A toy spider's legs are swung by two flat sliding links a side, and this gear must push them back and forth in opposite phase by 2.5 mm each, with about 0.8 N apiece at 200 rpm. It turns on a fixed 2 mm pin; measured along it from the toy's middle plane, where a mirror twin begins, its driver is a 40-tooth gear (module 0.5, 20°, shift −0.3) from 3 to 6 mm, 20 mm away and at the same speed, the links are acetal, 2.2 mm thick and centred at 10.5 and 13 mm with upright slots 12.35 and 6.75 mm wide, and the housing's seat is at 15.1 mm. Housing walls leave 11.3 mm round the axis, and 100,000 are needed a year.

Equal speed at 20 mm means 40 teeth here too, with the opposite shift of +0.3. Their tips reach 10.6 mm and clear the walls.

Two eccentrics of 1.25 mm throw, on opposite sides of the axis, give the strokes. The pin passes through both, so each has to be large enough to surround it. The outer one is 6.6 mm across and leaves 0.97 mm of wall at its thinnest under the link, and 0.77 mm at the bore's chamfered mouth beyond it. The inner one is 12.2 mm across, so that the outer one lies wholly within its outline and both leave the same mould half. They change over at 11.75 mm, between the links.

A solid 12 mm lump would sink and go out of round, so a pocket from the gear's side leaves a wall of about 1.5 mm round a slim hub. Acetal slides well on the pin. Against the links' own acetal it wears faster and can squeak, so although 0.8 N is a light load, the eccentrics need a dab of grease at assembly. The gate lies in a dimple of the outer end, because that face runs against the housing.

The part in FreeCAD (millimetres):

```python
"""Crank gear. The small eccentric lies within the outline of the large one, so that both leave the mould."""

import math
import FreeCAD as App
import Part
from FreeCAD import Vector

DRAFT, LEAST_DRAFT = 0.7, 0.55
PLAY = 0.2
DIMPLE_D, DIMPLE_DEPTH, DIMPLE_AT = 2, 0.6, {"compound": 4.5, "crank": -2.8, "tail": 3}  # a gate's stub on a running face lies in a dimple, this far from the axis
MODULE, PRESSURE, SHIFT, BACKLASH = 0.5, 20, 0.3, 0.05
OUTPUT_TEETH = 40
BORE = 2.1
HUB_D = 4


def polar(radius, angle):
    return Vector(radius * math.cos(math.radians(angle)), radius * math.sin(math.radians(angle)), 0)


HUB_X = 0.1
OUTPUT_X = (3, 6)
MOTOR_FLATS = 15
CASE_IN = MOTOR_FLATS + 0.1
THROW, ECCENTRIC_D = 1.25, {"inner": 12.2, "outer": 6.6}
LINK_X = {"inner": 10.5, "outer": 13}


def slope(angle):
    return math.tan(math.radians(angle))


def boss(x, d, root, tip, draft=DRAFT):
    """A round boss or core along z, d across at the tip and wider at the root."""
    radii = (d / 2 + abs(tip - root) * slope(draft), d / 2)[:: 1 if tip > root else -1]
    return Part.makeCone(*radii, abs(tip - root), Vector(x, 0, min(root, tip)))


def half_tooth(count, shift, radius):
    """Half the angle that an involute tooth takes up at a radius."""
    pitch, involute = MODULE * count / 2, lambda a: math.tan(a) - a
    base = pitch * math.cos(math.radians(PRESSURE))
    thickness = MODULE * (math.pi / 2 + 2 * shift * slope(PRESSURE)) - BACKLASH
    return math.degrees(thickness / 2 / pitch + involute(math.radians(PRESSURE)) - involute(math.acos(base / radius)))


def teeth(count, shift, z):
    """The outline of a spur gear at the height z, with a tooth on +x."""
    pitch = MODULE * count / 2
    root, tip = pitch - MODULE * (1.25 - shift), pitch + MODULE * (1 + shift) - 0.07
    middle = (root + tip) / 2
    flank = lambda tooth, hand, radius: polar(radius, 360 * tooth / count + hand * half_tooth(count, shift, radius))
    edges = []
    for tooth in range(count):
        edges += [
            Part.Arc(*[flank(tooth, -1, r) for r in (root, middle, tip)]).toShape(),
            Part.LineSegment(flank(tooth, -1, tip), flank(tooth, 1, tip)).toShape(),
            Part.Arc(*[flank(tooth, 1, r) for r in (tip, middle, root)]).toShape(),
            Part.LineSegment(flank(tooth, 1, root), flank(tooth + 1, -1, root)).toShape(),
        ]
    return Part.Face(Part.Wire(edges)).translated(Vector(0, 0, z))


def gear(count, shift, start, end):
    return teeth(count, shift, start).extrude(Vector(0, 0, end - start))


def bore(d, start, end, land):
    """A bore with a lead-in at its end. Beyond a plain land from there, it widens by the draft."""
    widening = boss(0, d, start, end - land, LEAST_DRAFT)
    plain = Part.makeCylinder(d / 2, land - 0.3, Vector(0, 0, end - land))
    lead_in = Part.makeCone(d / 2, d / 2 + 0.2, 0.3, Vector(0, 0, end - 0.3))
    return widening.multiFuse([plain, lead_in])


def gate_dimple(radius, face):
    return boss(radius, DIMPLE_D, face, face - DIMPLE_DEPTH, 5)


ECCENTRIC_STEP = sum(LINK_X.values()) / 2

crank = gear(OUTPUT_TEETH, SHIFT, *OUTPUT_X)
crank = crank.fuse(boss(THROW, ECCENTRIC_D["inner"] - 0.05, OUTPUT_X[1], ECCENTRIC_STEP, LEAST_DRAFT))
crank = crank.fuse(boss(-THROW, ECCENTRIC_D["outer"] - 0.05, ECCENTRIC_STEP, CASE_IN - PLAY, LEAST_DRAFT))
crank = crank.cut(boss(THROW, ECCENTRIC_D["inner"] - 3, OUTPUT_X[0], ECCENTRIC_STEP - 1.5))
crank = crank.fuse(boss(0, HUB_D + 0.2, ECCENTRIC_STEP - 1.5, HUB_X)).removeSplitter()
crank = crank.cut(bore(BORE, HUB_X, CASE_IN - PLAY, land=7))
crank = crank.cut(gate_dimple(DIMPLE_AT["crank"], CASE_IN - PLAY))

result = crank.removeSplitter()
Part.show(result)
```
